- The grip by which an operator pulls a loading drawer, about 20 kg with its load, many times an hour.
- It sits on the drawer's flat front. Datum: a level line on that face, at the drawer's middle. The face runs from 17 mm below the line to 77 above.
- Two M5 screws come from behind at ±35 mm on the line, and stand 8 mm out of the face.
- Fingers reach in from underneath, with bare hands or thin gloves.
- Someone may lean on its front edge with 200 N.
- Nothing may catch a sleeve, and no screw may show.
- Indoors; 20 a year.

Twenty a year don't pay for an extrusion die, so the grip is milled from a block of aluminium 6061 and anodised.

It is a bar 112 mm long that stands 44 mm out, with a groove cut from below for the fingers, 23 mm wide and 14 mm deep. From above it is a closed face with 1.5 mm chamfers, so nothing snags there. Below that face the groove's mouth, the lip's edges and the ends are rounded to 2 mm: left square, the lip's lower edges would be sharp under bare fingers, and its upright end corners could catch a sleeve. A 1.5 mm radius would do for both, but the top chamfer would then shrink to a point at the front corners. Only the lower and upright edges against the drawer stay square.

The rear root is 15 mm thick. The M5 threads are 9.5 mm deep, and with the drill's run-out and point the holes end at 13 mm, so they don't break into the groove.

The web over the groove is 6 mm. With 200 N on the front edge, 29 mm from the root, it bends at 200 x 29 / 672 = 8.6 MPa. The web could be thinner for strength, but 6 mm matches the lip and feels solid in the hand.

CAD program (build123d, mm):

```python
"""Drawer handle. With a finger groove underneath."""

import math
from build123d import *

UP = (0, 0, 1)
RIGHT = (1, 0, 0)
BACK = (0, 1, 0)
FRONT = (0, -1, 0)
SIDES = (-1, 1)
CUT = Mode.SUBTRACT


def both(*sizes):
    return [side * size for size in sizes for side in SIDES]


def span(half, middle=0):
    return middle - half, middle + half


PITCH = {3: 0.5, 4: 0.7, 5: 0.8, 6: 1, 8: 1.25, 12: 1.75, 24: 3}
CORE = {3: 2.5, 4: 3.3, 5: 4.2, 6: 5, 8: 6.8, 12: 10.2, 24: 21}
DRILL_POINT = 118
EDGE_CHAMFER = 1.5
GRIP_R = 2  # more than the chamfer, which runs round the front corners
HANDLE_SCREW_XS = both(35)


def seats(points, way):
    """Places at the points, with z along way."""
    return [Plane(Vector(p), z_dir=way).location for p in points]


def rounds(points, way, d, length, mode=Mode.ADD):
    with Locations(*seats(points, way)):
        Cylinder(d / 2, length, align=(Align.CENTER, Align.CENTER, Align.MIN), mode=mode)


def cones(points, way, d, end_d, length, mode=Mode.ADD):
    with Locations(*seats(points, way)):
        Cone(d / 2, end_d / 2, length, align=(Align.CENTER, Align.CENTER, Align.MIN), mode=mode)


def further(points, way, length):
    return [Vector(p) + Vector(way) * length for p in points]


def drill(points, way, d, depth):
    rounds(points, way, d, depth, CUT)


def tap(points, way, size, depth):
    """Blind threads: the core hole runs three pitches further and ends in the drill's point."""
    drilled = depth + 3 * PITCH[size]
    drill(points, way, size, depth)
    drill(points, way, CORE[size], drilled)
    cones(further(points, way, drilled), way, CORE[size], 0, CORE[size] / 2 / math.tan(math.radians(DRILL_POINT / 2)), CUT)


def outline(corners):
    """A sketch through corners (u, v) or (u, v, radius)."""
    with BuildSketch() as sketch:
        Polygon(*[c[:2] for c in corners], align=None)
        for u, v, *radius in corners:
            if any(radius):
                fillet(sketch.vertices().sort_by_distance((u, v, 0))[0], radius[0])
    return sketch.sketch


def prism(corners, axis, ends, mode=Mode.ADD):
    """Extrudes an outline in (y, z), (x, z) or (x, y) along the axis x, y or z."""
    plane, way = {"x": (Plane.YZ, RIGHT), "y": (Plane.XZ, BACK), "z": (Plane.XY, UP)}[axis]
    extrude(Pos(Vector(way) * min(ends)) * (plane * outline(corners)), max(ends) - min(ends), dir=way, mode=mode)


HANDLE_SECTION = [(0, -9), (0, 11), (-44, 11), (-44, -9), (-38, -9), (-38, 5), (-15, 5), (-15, -9)]

with BuildPart() as part:
    prism(HANDLE_SECTION, "x", span(56))
    # rounds all edges below the top face, except the groove's inner corners and the edges against the drawer
    middles = [(edge, edge @ 0.5) for edge in part.edges()]
    fillet([edge for edge, p in middles if p.Y < -1 and p.Z < 10 and (abs(p.X) > 1 or p.Z < 0)], GRIP_R)
    chamfer(part.faces().sort_by(Axis.Z)[-1].edges(), EDGE_CHAMFER)
    tap([(x, 0, 0) for x in HANDLE_SCREW_XS], FRONT, 5, 9.5)

result = part.part
```
